- Swing arm for one wheel, and grease-filled case for its drive chain.
- Datum: pivot axis; X toward the axle; heights outward from the inner face.
- Bearings on the fixed pivot: 85 x 110 x 13 from height 1, 80 x 100 x 10 from height 50.
- Chain: 12.7 pitch, 38 links, 21 teeth on the pivot axis and 17 on the axle; exact centres 120.4; middle at height 77.
- Inner axle bearing: 30 x 62 x 16 from height 4. A cover, screwed on at height 91, holds the outer one.
- Shock absorber: M10 bolt at X 181.8, Y 60.3; its eye bears at height 16.
- An M8 screw through each flank presses a shoe on the chain; one M6 grease nipple.
- Loads: 1.1 kN at the wheel, at height 161; chain pull 2.6 kN.
- Room: body wall at height -14, tyre at 118.
- Mud and water jets. 60 a year.

Sixty a year don't pay for a casting mould, so the arm is milled from 6061-T6 plate. It is a rounded block 118 wide and 91 thick, hollowed from the outside to 8 mm walls.

The centres are 120.1, 0.3 less than the chain's own, so that a new chain can be closed; the shoes take up the slack. The small pivot seat and the axle seat set that distance, and both open outward, so they are bored in one holding.

The pivot barrel carries the tipping load. A 3 mm lip inside it stops the small bearing, and beside it the case is cut deeper, down to the axle bearing. A shallow relief under that bearing lets only its outer ring touch.

The shock's ear is 16 thick and blends into the outline with 12 mm radii. The rim has eight M4 threads for the cover, and two dowel holes that line up the axle's bearings.

The part in build123d (millimetres):

```python
"""Left arm. A chain case, packed with grease."""

import math
from build123d import *

def sin(degrees):
    return math.sin(math.radians(degrees))


def cos(degrees):
    return math.cos(math.radians(degrees))


def tan(degrees):
    return math.tan(math.radians(degrees))


def corners(dx, dy, x=0, y=0):
    """The four corners of a hole pattern dx by dy."""
    return [(x + a * dx / 2, y + b * dy / 2) for a in (-1, 1) for b in (-1, 1)]


PITCH = {2: 0.4, 3: 0.5, 4: 0.7, 5: 0.8, 6: 1, 8: 1.25, 10: 1.5}
TAP_DRILL = {2: 1.6, 3: 2.5, 4: 3.3, 5: 4.2, 6: 5, 8: 6.8, 10: 8.5}
DRILL_POINT = 140
LEAD_IN = 0.5
PRESS = 0.02
SIDES = (-1, 1)  # right, left
TYRE_D = 420
AXLE_Z = TYRE_D / 2
ARM_L, ARM_ANGLE, ARM_R, ARM_WALL = 120.1, 49, 59, 8  # 0.3 under the chain's centres, so that a new chain can be closed
INNER_PIVOT, OUTER_PIVOT, AXLE_BEARING = (85, 110, 13), (80, 100, 10), (30, 62, 16)  # 61817, 61816, 6206: bore, outside, width
BARREL_D = 104
BARREL_LIP_D = 95
BARREL_LIP_T = 3
ARM_W, ROOM_W, COVER_W, CHAIN_W = 229, 289, 320, 306
ARM_T, ROOM_DEPTH = COVER_W - ARM_W, COVER_W - ROOM_W
INNER_PIVOT_W, OUTER_PIVOT_W = ARM_W + 1, ROOM_W - OUTER_PIVOT[2]
SHOE_SCREW = (8, 35)
NIPPLE_X = 88
BEARING_BORE, BEARING_D, BEARING_T = AXLE_BEARING
INNER_BEARING_W = 233
BEARING_PLAY = 0.2
SCREW_R = ARM_R - ARM_WALL / 2
COVER_SCREWS = [(x + way * SCREW_R * cos(a), SCREW_R * sin(a)) for x, way in ((0, -1), (ARM_L, 1)) for a in (-35, 35)] + corners(ARM_L - 40, 2 * SCREW_R, ARM_L / 2)
COVER_DOWELS = [(-SCREW_R, 0), (ARM_L + SCREW_R, 0)]
DOWEL_D = 4
DOWEL_IN = 7
COVER_THREAD = 12
SHOCK_FOOT = (-86, 203)
EAR_R = 14
EAR_T = 16
EAR_BLEND = 12
SHOCK_BOLT = 10
EAR = (ARM_L - SHOCK_FOOT[0] * cos(ARM_ANGLE) - (SHOCK_FOOT[1] - AXLE_Z) * sin(ARM_ANGLE), -SHOCK_FOOT[0] * sin(ARM_ANGLE) + (SHOCK_FOOT[1] - AXLE_Z) * cos(ARM_ANGLE))


def polygon(points, plane=Plane.XY, rounds=()):
    """A closed outline; rounds lists (corner, radius)."""
    area = sum(a[0] * b[1] - a[1] * b[0] for a, b in zip(points, [*points[1:], points[0]]))
    with BuildSketch(plane) as sketch:
        Polygon(*(points if area > 0 else points[::-1]), align=None)
        for corner, radius in rounds:
            fillet(sketch.vertices().sort_by_distance((*corner, 0))[0], radius)
    return sketch.sketch


def half_section(outside, inside=None):
    """What a turned piece is revolved from."""
    return polygon([*outside, *(inside or [(0, outside[0][1]), (0, outside[-1][1])])[::-1]], Plane.XZ)


def circles(d, plane=Plane.XY, spots=((0, 0),), bore=0):
    with BuildSketch(plane) as sketch:
        with Locations(*spots):
            Circle(d / 2)
            if bore:
                Circle(bore / 2, mode=Mode.SUBTRACT)
    return sketch.sketch


def slot(length, width, plane=Plane.XY, spot=(0, 0), angle=0):
    with BuildSketch(plane) as sketch:
        with Locations(spot):
            SlotOverall(length, width, rotation=angle)
    return sketch.sketch


def level(z):
    return Plane.XY.offset(z)


def under(z):
    """A face that looks down, with the X of the piece and its Y reversed."""
    return Plane((0, 0, z), (1, 0, 0), (0, 0, -1))


def holes(face, spots, d, depth):
    extrude(circles(d, face, spots), -depth, mode=Mode.SUBTRACT)


def shaped_holes(face, spots, outline):
    """Holes of that half section, (radius, depth) from the face down."""
    tool = Solid.revolve(half_section([(r, -depth) for r, depth in outline]).face(), 360, Axis.Z)
    add([face.location * Pos(*spot) * tool for spot in spots], mode=Mode.SUBTRACT)


def drilled_depth(d, thread):
    return thread + 3 * PITCH[d]


def tapped(face, spots, d, thread):
    """Blind threads, drilled three pitches deeper."""
    core, depth = TAP_DRILL[d] / 2, drilled_depth(d, thread)
    shaped_holes(face, spots, [(d / 2, 0), (d / 2, thread), (core, thread), (core, depth), (0.01, depth + core / tan(DRILL_POINT / 2))])


def seat(face, spot, d, depth):
    """A bore with its lead-in."""
    shaped_holes(face, [spot], [(d / 2 + LEAD_IN, 0), (d / 2, LEAD_IN), (d / 2, depth)])


def arm_plan(r, z=0):
    return slot(ARM_L + 2 * r, 2 * r, level(z), (ARM_L / 2, 0))


def ear_plan():
    """The arm's outline with the ear for the shock, blended in."""
    reach, angle = math.hypot(EAR[0] - ARM_L, EAR[1]), math.degrees(math.atan2(EAR[1], EAR[0] - ARM_L))
    with BuildSketch() as sketch:
        add(arm_plan(ARM_R))
        with Locations(((ARM_L + EAR[0]) / 2, EAR[1] / 2)):
            SlotCenterToCenter(reach, 2 * EAR_R, rotation=angle)
        fillet([v for v in sketch.vertices() if v.X > ARM_L + 1 and abs(math.hypot(v.X - ARM_L, v.Y) - ARM_R) < 0.01], EAR_BLEND)
    return sketch.sketch


WELL_DEPTH = COVER_W - INNER_BEARING_W - BEARING_T
INNER_SEAT_L, BARREL_L, PIVOT_PRESS = INNER_PIVOT_W + INNER_PIVOT[2] - ARM_W, OUTER_PIVOT_W - BARREL_LIP_T - ARM_W, 2 * PRESS
BARREL_WALL, WELL_BLEND, BEARING_RELIEF = 4, 11, (52, 0.8)


def well_plan():
    """The chain case is deeper beside the barrel."""
    with BuildSketch() as sketch:
        add(arm_plan(ARM_R - ARM_WALL))
        Circle(BARREL_D / 2 + BARREL_WALL, mode=Mode.SUBTRACT)
        fillet(sketch.vertices().group_by(Axis.X)[0], WELL_BLEND)
    return sketch.sketch


def flank(side, x=ARM_L / 2):
    """The arm's outer face over a strand of the chain."""
    return Plane((x, side * ARM_R, CHAIN_W - ARM_W), (1, 0, 0), (0, side, 0))


top = level(ARM_T)
with BuildPart() as part:
    extrude(arm_plan(ARM_R), ARM_T)
    extrude(ear_plan(), EAR_T)
    extrude(arm_plan(ARM_R - ARM_WALL, ARM_T), -ROOM_DEPTH, mode=Mode.SUBTRACT)
    holes(top, [(0, 0)], BARREL_LIP_D, ARM_T)
    seat(level(ARM_T - ROOM_DEPTH), (0, 0), OUTER_PIVOT[1] - PIVOT_PRESS, OUTER_PIVOT[2])
    seat(under(0), (0, 0), INNER_PIVOT[1] - PIVOT_PRESS, INNER_SEAT_L)
    holes(under(0), [(0, 0)], BARREL_D, BARREL_L)
    extrude(top * well_plan(), -WELL_DEPTH, mode=Mode.SUBTRACT)
    seat(level(ARM_T - WELL_DEPTH), (ARM_L, 0), BEARING_D, BEARING_T + BEARING_PLAY)
    holes(top, [(ARM_L, 0)], BEARING_RELIEF[0], WELL_DEPTH + BEARING_T + BEARING_PLAY + BEARING_RELIEF[1])
    tapped(top, COVER_SCREWS, 4, COVER_THREAD)
    holes(top, COVER_DOWELS, DOWEL_D, DOWEL_IN + 1)
    holes(level(EAR_T), [EAR], SHOCK_BOLT, EAR_T)
    for side in SIDES:
        holes(flank(side), [(0, 0)], SHOE_SCREW[0], ARM_WALL)
    holes(flank(1, NIPPLE_X), [(0, 0)], 6, ARM_WALL)

result = part.part
```
